One hand lifts a full pressure cooker by this handle. Distances are from the pot's axis, heights from the middle of its steel bracket.

- The pot's wall is at radius 89.5 mm. The bracket is 57.5 mm wide and 24.5 mm high, with its outer face at 100 mm. It has two M5 threads, 3.7 mm deep, at heights of ±5.5 mm.
- Screws 12 mm long come from the grip's end, with 1.2 mm washers and a 0.6 mm flame guard clamped under them. The guard's shield lies at −17 mm.
- The lid's skirt turns above +18.5 mm.
- A tab on the lid's handle swings in from the right, seen from the grip's end, and must be stopped with its face 25 mm off the centreline. It lies 107 to 115 mm out, reaches down to +14 mm, slopes 3° and pushes with 171 N.
- A 9 mm post comes down to +38.6 mm at 215 mm.
- Lift: 50 N at 190 mm.
- Bare hands, with a flame below. 200,000 a year.

Bare hands near a flame call for a material that insulates and does not melt: phenolic, pressed hot. The mould parts along the lower edge, and a slide forms the socket and screw holes. The grip is hollow from below, with 4.5 mm walls that cure evenly.

The pocket goes over the bracket with 0.4 mm of play above and below. Behind it stands a 5.5 mm web. A 12 mm screw less washer, guard and web leaves 4.7 mm, enough to fill the 3.7 mm thread. A notch in the grip's tip lets the screwdriver through.

The lid's tab enters a notch that is open to the side. One face stops it; the floor stays 1 mm clear, so the tab never rides on it. A recessed arrow marks where the lid goes on.

Along the grip, the top runs just under the 9 mm post, so squeezing hands close the gap and the post takes the force.

The part in CadQuery (millimetres):

```python
"""Pot handle. The pot's axis is z and the grip points along -x; z = 0 lies 39.5 mm above the middle of the bracket, here called the bridge."""

from math import radians, tan
import cadquery as cq

POT_R = 89.5
ARROW_R = 4
POT_ARROW_X = -117
POT_ARROW_Z = -22.7
DRAFT, SHUT_OFF, GRIP_FLOOR = 1.5, 3, -66
GRIP_WALL = 4.5
POT_GRIP = [(-78, 32, -28, -21.5), (-104, 32.5, -28, -22), (-130, 31, -26, -20), (-156, 23.5, -14, -8), (-182, 20.5, -9, -2.5), (-208, 20, -8.5, -2), (-234, 20.5, -12, -5.5), (-260, 21, -19, -12.5), (-286, 21.5, -28, -21.5)]
POT_GRIP_FULL, POT_GRIP_TIP = 0.85, (-256, 12)
POT_GRIP_HEEL = [(-70, -55.5), (-107, -55.5), (-116, -42.5)]
POT_GRIP_EDGE = [POT_GRIP_HEEL[-1], (-136, -39.5), (-156, -35), (-175, -29.5), (-200, -26.5), (-240, -31), (-290, -46)]  # the lower edge seen from the side: x, z
POT_GAP = 0.6
TIP_EDGE_R = 1.5
NOTCH_W, NOTCH_Z = 22, -25  # lets a screwdriver through the pot handle's tip
STOP_X, STOP_Y, STOP_Z, STOP_L = -115, -25, -25.5, 12  # a tab under the lid handle ends the twist in a notch of the pot handle
SCREW_HOLE_D = 5.5
BRIDGE_X = -100
BRIDGE_Z = -39.5
BRIDGE_H = 24.5
BRIDGE_SPAN = 28.5
BRIDGE_SCREWS = (-5.5, 5.5)
ROOT_X, HORN_X, POCKET_DRAFT, POCKET_PLAY = -105.5, -85, 2, 0.4
FAR = 400


def slope(angle):
    return tan(radians(angle))


def arrow(origin):
    """What cuts an arrow that points along x, from the origin up."""
    return (
        cq.Workplane("XY", origin=origin)
        .polygon(3, 2 * ARROW_R)
        .workplane(offset=3)
        .polygon(3, 2 * (ARROW_R + 2 * 3 * slope(10)))
        .loft(ruled=True)
    )


def arch(row, full, wall=0):
    """A section across a handle."""
    x, half, side, crown = row
    half, rise = half - wall, crown - side
    side, crown = side - wall, crown - wall
    foot = half + (side - GRIP_FLOOR) * slope(DRAFT)
    shoulder = half - full * rise * slope(DRAFT), side + full * rise
    return (
        cq.Workplane("YZ", origin=(x, 0, 0))
        .moveTo(-half, side)
        .lineTo(-foot, GRIP_FLOOR)
        .lineTo(foot, GRIP_FLOOR)
        .lineTo(half, side)
        .bezier([(half, side), shoulder, (full * half, crown), (0, crown)])
        .bezier([(0, crown), (-full * half, crown), (-shoulder[0], shoulder[1]), (-half, side)])
        .close()
        .val()
    )


def faired(rows):
    """The rows with one more between each two, on a cubic through its neighbours."""
    before, after = [tuple(2 * a - b for a, b in zip(*pair)) for pair in (rows[:2], rows[:-3:-1])]
    run = [before, *rows, after]
    middles = [tuple((9 * (b + c) - a - d) / 16 for a, b, c, d in zip(*run[k:k + 4])) for k in range(len(rows) - 1)]
    return sorted(rows + middles, reverse=True)


def grip(rows, full, tip, wall=0):
    """The lofted skin of a handle, or the room within it, cut off on a rake at the tip."""
    rake = cq.Plane(origin=(tip[0] + wall, 0, 0), xDir=(0, 1, 0), normal=(1, 0, -slope(tip[1])))
    body = cq.Workplane(obj=cq.Solid.makeLoft([arch(row, full, wall) for row in faired(faired(rows))]))
    body = body.cut(cq.Workplane(rake).rect(FAR, FAR).extrude(-FAR))
    if not wall:
        body = body.faces("<X").edges("not <Z").fillet(TIP_EDGE_R)
    return body


def under(heel, edge):
    """All that lies under a handle's lower edge."""
    return (
        cq.Workplane("XZ")
        .spline(edge)
        .polyline([edge[-1], (-FAR, edge[-1][1]), (-FAR, -FAR), (0, -FAR), (0, heel[0][1]), *heel])
        .close()
        .extrude(FAR / 2, both=True)
    )


def stop_block(play):
    """The stop tab, or with play the notch that takes it; the face toward +y is the stop."""
    length, width, height = STOP_L + 2 * play, 20, 50
    spread = 2 * height * slope(SHUT_OFF)
    return (
        cq.Workplane("XY", origin=(STOP_X + STOP_L / 2, STOP_Y - play * slope(SHUT_OFF) - width / 2, STOP_Z - play))
        .rect(length, width)
        .workplane(offset=height)
        .rect(length + spread, width + spread)
        .loft(ruled=True)
    )


def pot_handle_skin():
    return (
        grip(POT_GRIP, POT_GRIP_FULL, POT_GRIP_TIP)
        .cut(stop_block(1))
        .cut(arrow((POT_ARROW_X, 0, POT_ARROW_Z)))
    )


def pot_handle_underside():
    notch = (
        cq.Sketch()
        .trapezoid(NOTCH_W + 4, NOTCH_W, 85)
        .vertices(">Y")
        .fillet(NOTCH_W / 3)
    )
    return (
        grip(POT_GRIP, POT_GRIP_FULL, POT_GRIP_TIP, GRIP_WALL)
        .cut(cq.Workplane("YZ", origin=(ROOT_X, 0, 0)).rect(FAR, FAR).extrude(FAR))
        .cut(stop_block(1 + GRIP_WALL).translate((0, GRIP_WALL, 0)))
        .union(
            cq.Workplane("YZ", origin=(POT_GRIP_TIP[0] + 2 * GRIP_WALL, 0, NOTCH_Z - NOTCH_W / 2))
            .placeSketch(notch)
            .extrude(-35)
        )
        .union(under(POT_GRIP_HEEL, POT_GRIP_EDGE))
    )


def pot_handle_socket():
    """The pot's wall, the pocket for the bridge and the screw holes."""
    pocket = (
        cq.Sketch()
        .rect(2 * (BRIDGE_SPAN + POCKET_PLAY), BRIDGE_H + 2 * POCKET_PLAY)
        .vertices()
        .fillet(0.8)
    )
    socket = (
        cq.Workplane("XY", origin=(0, 0, -FAR / 2))
        .circle(POT_R + POT_GAP)
        .extrude(FAR)
        .union(cq.Workplane("XY").box(-2 * HORN_X, FAR, FAR))
        .union(
            cq.Workplane("YZ", origin=(BRIDGE_X, 0, BRIDGE_Z))
            .placeSketch(pocket)
            .extrude(25, taper=-POCKET_DRAFT)
        )
    )
    depth = BRIDGE_X - ROOT_X
    for z in BRIDGE_SCREWS:
        hole = cq.Solid.makeCone(
            SCREW_HOLE_D / 2 + depth * slope(POCKET_DRAFT),
            SCREW_HOLE_D / 2,
            depth,
            pnt=cq.Vector(BRIDGE_X, 0, BRIDGE_Z + z),
            dir=cq.Vector(-1, 0, 0),
        )
        socket = socket.union(cq.Workplane(obj=hole))
    return socket


result = pot_handle_skin().cut(pot_handle_underside()).cut(pot_handle_socket())
```
